- Needed: the rear cover of a robot's torso, 300 a year, for indoor use.
- Positions from the waist axis and waist face: x forward, y left, z up.
- Fixing: M3 threads facing rearward in frame plates at y = ±49; x = −100, z = 206 and x = −78, z = 33.
- Front covers meet it on the plane x = −27.
- Shoulder mounts, 74 mm in diameter, pass out on that plane at z = 215, and lifting eyes rise from them at y = ±84.
- The battery slides out rearward: 86 mm wide, z = 34 to 163. Fingers squeeze latches on both its flanks at z = 102 to 122.
- Two fan ducts end against the inside, outward of |y| = 62, at z = 91 to 141. Each draws about 2 l/s of room air; warmed air must also get out, higher up.
- A fixed lifting handle, 128 mm wide outside, rises behind the neck above z = 241. The cover must come off past it.

The cover is mostly openings in a double-curved skin, which an injection mould gives without further cutting. It is PC-ABS, 2.5 mm thick, and painted.

The battery hatch leaves 1.5 mm round the pack. At latch height it widens to 114 mm, so finger and thumb reach both flanks. Behind each duct are six slots of 22 × 5 mm, together about 640 mm²; 2 l/s then enters at about 3 m/s. Four slots of 60 × 4 mm between z = 196 and 227 let warm air out.

The neck opening is a notch, open at the top and over 133 mm wide, so the cover slips past the fixed handle. Half holes of 78 mm at the parting clear the shoulder mounts, and notches above them let the lifting eyes through.

Four bosses with screw wells reach the frame from behind. The openings face rearward, along the mould's draw. The lower edge leans 3° for a clean shut-off. The gate is on the end of a shoulder ring, where the arm hides its scar.

CAD program (build123d, mm):

```python
"""Back shell."""

import math
from bisect import bisect
from collections import namedtuple
from functools import cache
from itertools import accumulate
from build123d import *

SHOULDER_AT = (-27, 129, 215)
SEAM = 0.5
SHUT = math.tan(math.radians(3))  # the lean of a moulding's open edges, along which cavity and core shut on each other
COVER_WALL = 2.5
COVE = 1.5  # the radius in the corners where two moulded walls meet
TORSO = [(-12, 56, 62, -68), (8, 68, 79, -88), (65, 92, 89, -108), (110, 103, 89, -116), (160, 115, 78, -118), (212, 122, 62, -112), (243, 121, 42, -98), (264, 108, 12, -76), (284, 62, -8, -58)]
BREAST = [(129.5, 38, 84), (131.5, 52, 92), (140, 86, 94), (158, 110, 95), (180, 114, 94), (204, 115, 82), (224, 110, 56), (238, 98, 26)]  # z, half width, front
RING_R, RING_Y = 47, 126
HEM_RISE = 1.2  # the lower edge lies so much higher in the middle than at the flanks
BACK_VENTS = range(196, 224, 9)
FRAME_Y = 46
PLATE_T = 6
DECK_Z = 250
SHELL_SCREWS = {"chest": [(68, 152), (54, 203)], "belly": [(56, 39), (68, 80)], "back": [(-100, 206), (-78, 33)]}
INLET_Y = (64, 86)
INLET_H = 5
INLETS = range(94, 135, 8)
MOUNT_R = 37
BATTERY = ((-116, 4), 43, (34, 163))
LATCH_Z = (102, 122)
EYE_Y = 84
EYE_Z = 255
EYE_WELL = [(-14, 8), (0, 9), (14, 8)]


def section(x, y0, y1, z0, z1, n, mid, slope, side):
    """The outline across X at x: y0 to y1 wide at height mid, z0 to z1 high. n: 2 an ellipse, 3 full, 6 nearly square; (above, below) if they differ. Both halves lean in from mid by slope, the draft."""
    y, half, edges = (y0 + y1) / 2, (y1 - y0) / 2, []
    for high, power in zip((z1 - mid, z0 - mid), n if isinstance(n, tuple) else (n, n)):
        if abs(high) < 1e-6:
            edges.append(Edge.make_line((x, y1, mid), (x, y0, mid)))
            continue
        lean = min(slope * abs(high), 0.6 * half)
        turns = [k * math.pi / 400 for k in range(401)]
        rise = [abs(math.sin(t)) ** (2 / power) if 0 < k < 400 else 0 for k, t in enumerate(turns)]
        fine = [Vector(x, y + (half - lean * r) * math.copysign(abs(math.cos(t)) ** (2 / power), math.cos(t)), mid + high * r) for t, r in zip(turns, rise)]
        run = [0, *accumulate((b - a).length for a, b in zip(fine, fine[1:]))]
        spots = [(bisect(run, s := run[-1] * k / 12) - 1, s) for k in range(1, 12)]
        points = [fine[0], *(fine[i] + (fine[i + 1] - fine[i]) * ((s - run[i]) / (run[i + 1] - run[i])) for i, s in spots), fine[-1]]
        ways = [Vector(0, -lean, way * high).normalized() * (run[-1] / 12) for way in (1, -1)]
        edges.append(Edge.make_spline(points, ways, parameters=list(range(13)), scale=False))
    return Wire([edges[side < 0], Edge.make_line((x, y0, mid), (x, y1, mid))] if side else edges)


def rounded(s, depth, how):
    """Rows that close the end s over depth: a "dome", a barrel about "y" or "z" (which narrows at its tip, for draft), or "flat" with an edge of that radius."""
    x, y0, y1, z0, z1, n, mid = s
    y, out = (y0 + y1) / 2, []
    for f in (0.12, 0.2, 0.3, 0.4, 0.5, 0.6, 0.7, 0.8, 0.87, 0.93, 0.97, 0.99, 1):
        fy, fz = {"dome": (f, f), "y": (1, f), "z": (f, 1 - (1 - f) ** 4 * 1.3), "flat": (1, 1)}[how]
        edge = abs(depth) * (1 - f) * (how == "flat")
        out.append((x + depth * (1 - math.sqrt(1 - f * f)), y + (y0 - y) * fy + edge, y + (y1 - y) * fy - edge, mid + (z0 - mid) * fz + edge, mid + (z1 - mid) * fz - edge, n, mid))
    return out


def even(rows):
    """Rows at even steps, on curves that pass through the given ones and never overshoot them: a loft through uneven sections bulges."""
    flat = [(*r[:5], *(r[5] if isinstance(r[5], tuple) else (r[5], r[5])), r[6]) for r in rows]
    steps = [math.hypot(b[0] - a[0], max(abs(v - u) for u, v in zip(a[1:5], b[1:5]))) for a, b in zip(flat, flat[1:])]
    rates = [[(v - u) / h for u, v in zip(a, b)] for a, b, h in zip(flat, flat[1:], steps)]
    slopes = [rates[0], *([2 * p * q / (p + q) if p * q > 0 else 0 for p, q in zip(a, b)] for a, b in zip(rates, rates[1:])), rates[-1]]
    out, count = [], min(max(round(sum(steps) / 15), 20), 40)
    for i in range(count):
        s, k = i * sum(steps) / (count - 1), 0
        while k < len(steps) - 1 and s > steps[k]:
            s, k = s - steps[k], k + 1
        t, h = s / steps[k], steps[k]
        r = [(1 + 2 * t) * (1 - t) ** 2 * a + t * (1 - t) ** 2 * h * p + t * t * (3 - 2 * t) * b + t * t * (t - 1) * h * q for a, b, p, q in zip(flat[k], flat[k + 1], slopes[k], slopes[k + 1])]
        out.append((*r[:5], (r[5], r[6]), r[7]))
    return out


def laid(rows, wall, start, end, past):
    rows = [(*r[:5], r[5] if len(r) > 5 else 2.5, r[6] if len(r) > 6 else (r[3] + r[4]) / 2) for r in rows]
    if wall:
        slope = lambda k, i: (rows[min(k + 1, len(rows) - 1)][i] - rows[max(k - 1, 0)][i]) / (rows[min(k + 1, len(rows) - 1)][0] - rows[max(k - 1, 0)][0])
        rows = [(r[0], *(r[i] + wall * math.hypot(1, slope(k, i)) * (1 if i % 2 else -1) for i in range(1, 5)), *r[5:]) for k, r in enumerate(rows)]
    for way, how in ((1, start), (-1, end)):
        first, rest = (rows[0], rows[1:]) if way > 0 else (rows[-1], rows[-2::-1])
        first = (first[0] + way * (wall if how else -past * bool(wall)), *first[1:])
        rows = ((rounded(first, way * max(how[0] - wall, 1), how[1]) if how else [first]) + rest)[::way]
    return even(rows)


def body(rows, wall=0.0, start=None, end=None, side=0, past=1.0, draft=1.5, at=Plane.XY):
    """A smooth solid along X through rows (x, y0, y1, z0, z1, n, mid); n and mid may be left off; mid = z0 (a flat bottom) is for solid bodies with square or dome ends only.
    start, end: (depth, "dome", "y", "z" or "flat") closes that end inside the first or last x, round or with an edge radius, and the next row lies further in than depth; None cuts it square and leaves it open.
    With wall: the room inside, which runs past an open end. side: 1 or -1 gives only what lies above or below mid; a room then reaches 1 past it, so that a half shell is the one less the other. at: where X, Y and Z lie."""
    rows = [(*r[:6], r[6] - side * bool(wall)) for r in laid(rows, wall, start, end, past)]
    near = [(rows[max(k - 1, 0)], rows[min(k + 1, len(rows) - 1)]) for k in range(len(rows))]
    steep = [min(math.hypot(1, max(abs(b[1] - a[1]), abs(b[2] - a[2])) / (b[0] - a[0])), 4) for a, b in near]
    return Solid.make_loft([at * section(*r, math.tan(math.radians(draft)) * s, side) for r, s in zip(rows, steep)])


FAR = 200


def rod(d, start, end, d_end=None):
    way = Vector(end) - Vector(start)
    plane = Plane(start, z_dir=way)
    return Solid.make_cone(d / 2, d_end / 2, way.length, plane) if d_end else Solid.make_cylinder(d / 2, way.length, plane)


def outline(points, radius=0):
    """A polygon on XY with rounded corners."""
    face = Face(Wire.make_polygon([(*p, 0) for p in points]))
    return face.fillet_2d(radius, face.vertices()) if radius else face


def both_sides(half):
    return [*half, *((x, -y) for x, y in reversed(half) if y)]


def turned(profile):
    """A profile in radius, z, revolved about Z."""
    return Solid.revolve(Plane.XZ * outline(profile), 360, Axis.Z)


def facing(point, way, x_dir=None):
    """A place whose Z points along way."""
    return Plane(point, x_dir or ((0, 0, -1) if abs(way[0]) > 0.9 else (1, 0, 0)), way).location


Form = namedtuple("Form", "skin rooms slides", defaults=((), ()))
PARTING_X = SHOULDER_AT[0]
TRUNK = Plane((0, 0, 0), (0, 0, 1), (1, 0, 0))


def across(sketch, x0, x1, rise=0.0):
    """A sketch in y, z, from x0 to x1; it rises by so much a millimetre on the way, for draft."""
    return Solid.extrude(Plane.YZ.offset(x0) * sketch.face(), (x1 - x0, 0, rise * abs(x1 - x0)))


def mirrored_outline(half, radius=0):
    return outline([*half, *((-y, z) for y, z in reversed(half) if y)], radius)


def trunk_body(side, wall):
    return body([(z, -half, half, back, front, (2.7, 3.2), PARTING_X) for z, half, front, back in TORSO], wall, side=side, at=TRUNK)


def under_hem(side):
    """What lies under the lower edge of the front or the back."""
    z, half, front, back = TORSO[0]
    sag = SHUT * abs((front if side > 0 else back) - PARTING_X) - HEM_RISE
    hem = mirrored_outline([(0, z - sag), (2 * half, z + sag + SEAM), (2 * half, z - 30)])
    return across(hem, PARTING_X - 2 * side, side * FAR, SHUT)


@cache
def trunk(side, wall=0.0):
    """The front (1) or the back (-1) of the torso, or with a wall, the room in it."""
    x, _, z = SHOULDER_AT
    reach = RING_Y - wall
    with BuildPart() as rings:
        add(rod(2 * (RING_R - wall), (x, -FAR, z), (x, FAR, z)) & Solid.extrude(outline(both_sides([(x - side * bool(wall), reach), (x + side * 60, reach - 1)])), (0, 0, 2 * FAR)))
        if wall:
            fillet(rings.edges().filter_by(GeomType.LINE, reverse=True), COVE)
    with BuildPart() as part:
        add(trunk_body(side, wall).fuse(rings.solid()))
        if side > 0:
            add(body([(z + wall * (z < 135), -half, half, -100, front, 3.1, x + 10) for z, half, front in BREAST], wall, side=1, past=0, at=TRUNK))
        creases = [e for e in part.edges() if side * ((p := e @ 0.5).X - x) > 20 and abs(p.Y) < reach - 5 and TORSO[1][0] < p.Z < TORSO[-2][0]]
        fillet(creases, COVE + wall)
        if wall:
            extrude(part.faces().sort_by(Axis.Z)[0], 5)
            split(bisect_by=Plane((PARTING_X, 0, TORSO[-1][0] + 0.9), z_dir=(side * SHUT, 0, 1)), keep=Keep.BOTTOM)
        add(under_hem(side), mode=Mode.SUBTRACT)
    return part.part


def arm_holes():
    x, _, z = SHOULDER_AT
    return [hole for k in (1, -1) for hole in (rod(2 * MOUNT_R + 4, (x, k * 100, z), (x, k * FAR, z)), Solid.extrude(Pos(x, k * EYE_Y, EYE_Z) * outline(both_sides(EYE_WELL), 3), (0, 0, 45)))]


def shell_screw_places(name):
    way = -1 if name == "back" else 1
    return [facing((x, k * (FRAME_Y + PLATE_T / 2), z), (way, 0, 0)) for x, z in SHELL_SCREWS[name] for k in (1, -1)]


def shell_bosses(name, less=0.0):
    return [p * rod(10 - less, (0, 0, less / 2), (0, 0, 50), 13 - less) for p in shell_screw_places(name)]


def shell_wells(name):
    return [p * Rot(0, 0, 90) * turned([(0, -1), (1.7, -1), (1.7, 2), (3.2, 2), (4.8, 50), (0, 50)]) for p in shell_screw_places(name)]


def back_openings():
    """For the neck, the battery, the fingers at its latches, and the air."""
    (_, half, (low, high)), (inside, outside) = BATTERY, INLET_Y
    shapes = [mirrored_outline([(half + 1.5, low - 1.5), (half + 1.5, high + 1.5)], 7),
              mirrored_outline([(half + 14, LATCH_Z[0] - 2), (half + 14, LATCH_Z[1] + 2)], 6), *(mirrored_outline([(30, z), (30, z + 4)], 1.9) for z in BACK_VENTS)]
    shapes += [outline([(k * inside, z), (k * outside, z), (k * outside, z + INLET_H), (k * inside, z + INLET_H)], 2) for k in (1, -1) for z in INLETS]
    neck = Solid.make_loft([Plane.YZ.offset(x) * mirrored_outline([(66.5 + more, DECK_Z - 9 - more), (68.5 + more, 320)], 3).outer_wire() for x, more in ((0, 0), (-FAR, 3))])
    return [neck, *(across(shape, -FAR, 0) for shape in shapes)]


def back_form():
    with BuildPart() as skin:
        add(trunk(-1))
        add([*back_openings(), *shell_wells("back")], mode=Mode.SUBTRACT)
    return Form(skin.part, [trunk(-1, COVER_WALL).cut(*shell_bosses("back")), *arm_holes()])


form = back_form()

with BuildPart() as part:
    add(form.skin)
    for room in (*form.rooms, *form.slides):
        add(room, mode=Mode.SUBTRACT)

result = part.part
```
